In the palm of a robot hand, two ribs reach back from a wall like shelf brackets, and each belongs to the mount of one finger. Their free ends need tying together, so that a sideways push on one finger is shared by both. The ribs are 6 thick and 11 high. A rail 4.15 wide runs along the lower 9 of each rib's outer side, and the end faces of ribs and rails lie in one plane. Each has an M2 thread 23.75 from the middle of the hand and 3.25 below the rib's top. The force along the tie is up to 80 N. Nothing may stand above the ribs. Thirty are needed a year, for indoor use.

A plain flat bar across both end faces does this. It is 53.5 long, so its ends finish flush with the ribs' outer sides where these stand above the rails, and 6.5 high, so with its screws in the middle its top is level with theirs.

I mill it from 6061-T6 strip, 4 thick. An M2 countersink is 1.15 deep, which leaves 2.85 of full bore under the head. At that hole about 16 mm² of section remains, and 80 N gives 5 MPa. The size therefore comes from the screws and not from the load.

Two countersunk screws keep the back face smooth and centre the bar on its threads. With one screw at each end it is a tie and no stiff frame corner, and a tie is what the ribs need.

CAD program (FreeCAD, mm):

```python
"""Back bar, lying flat: the ribs' end faces are at z = 0, the middle of the hand at x = 0, and the threads' level at y = 0."""

import FreeCAD as App
import Part
from FreeCAD import Vector

M2, M25, M3, M4 = 2, 2.5, 3, 4
CLEAR = {M2: 2.2, M25: 2.7, M3: 3.4, M4: 4.5}
SINK = {M2: 4.5, M25: 5.6, M3: 6.8, M4: 9}
BAY = 33
BACK_RIB_T = 6
BACK_BAR_T = 4
BACK_BAR_H = 6.5
FINGER_X = 43.25
BACK_RIB_X = FINGER_X - BAY / 2 - BACK_RIB_T / 2
UP = Vector(0, 0, 1)


def bore(shape, points, out, d, depth, lead_in=0):
    for p in points:
        shape = shape.cut(Part.makeCylinder(d / 2, depth, p, out * -1))
        if lead_in:
            shape = shape.cut(Part.makeCone(d / 2 + lead_in, d / 2, lead_in, p, out * -1))
    return shape


def countersunk(shape, points, out, m, depth):
    return bore(shape, points, out, CLEAR[m], depth, (SINK[m] - CLEAR[m]) / 2)


length = 2 * BACK_RIB_X + BACK_RIB_T
bar = Part.makeBox(length, BACK_BAR_H, BACK_BAR_T, Vector(-length / 2, -BACK_BAR_H / 2, 0))
bar = countersunk(bar, [Vector(s * BACK_RIB_X, 0, BACK_BAR_T) for s in (1, -1)], UP, M2, BACK_BAR_T)

result = bar
Part.show(result)
```
